Under the belly of a small robot, a 120 x 54 mm opening with 6.5 mm corners lets the battery in and out, and this cover closes it against mud and water jets. A 2 mm O-ring lies round the opening in a groove 1.5 mm deep, which runs from 1.15 to 3.85 mm outside the opening's edge. The belly must stay flush; the frame round the opening can be recessed by 2.5 mm and tapped to suit the cover. In a hard landing the 0.6 kg battery presses on the cover with 350 N, through a foam pad of 100 x 26 mm in its middle. The cover comes off only when the battery is renewed. We build 100 robots a year.

A flat plate does this job, so I cut it by laser from 2.5 mm 5052-H32, which fills the recess and needs no die. It is 142 x 76 mm and laps the opening by 11 mm all round. That leaves room for the screws outside the O-ring, where they can't leak inward.

Eight countersunk M3 screws, none more than 50 mm from the next, pull the plate down on metal, so the groove alone sets the squeeze at a quarter of the cord. Their heads lie flush.

For the battery's 350 N I take the plate as a beam between the long rows of screws, 67 mm apart. The moment is 350 x (67/4 - 26/8) = 4.7 N·m. Over 100 mm of plate that gives about 45 MPa, against a yield near 190.

The model, in OpenSCAD:

```openscad
// Hatch, drawn upside down: its outer face, which looks down on the robot, lies on top at z = SKIN.

$fn = 96;

SKIN = 2.5; // the plate's thickness, which fills the recess
HATCH_L = 142;
HATCH_W = 76;
HATCH_R = 6;
HATCH_EDGE = 4.5;
HATCH_SCREWS = [
    for (s = [1, -1]) [s * (HATCH_L / 2 - HATCH_EDGE), 0],
    for (x = [-50, 0, 50], s = [1, -1]) [x, s * (HATCH_W / 2 - HATCH_EDGE)]
];
CSK_D = 6.72; // ISO 10642 M3
M3_CLEAR = 3.4;
eps = 0.01;

module rounded_rectangle(l, w, r) {
    offset(r = r)
        square([l - 2 * r, w - 2 * r], center = true);
}

// 90 degree countersunk through hole, with its head at z = 0
module countersunk_hole(depth) {
    sink = (CSK_D - M3_CLEAR) / 2;
    rotate_extrude()
        polygon([
            [0, -depth - eps],
            [M3_CLEAR / 2, -depth - eps],
            [M3_CLEAR / 2, -sink],
            [CSK_D / 2 + eps, eps],
            [0, eps]
        ]);
}

module hatch() {
    difference() {
        linear_extrude(SKIN)
            rounded_rectangle(HATCH_L, HATCH_W, HATCH_R);
        for (p = HATCH_SCREWS)
            translate([p[0], p[1], SKIN])
                countersunk_hole(SKIN);
    }
}

hatch();
```
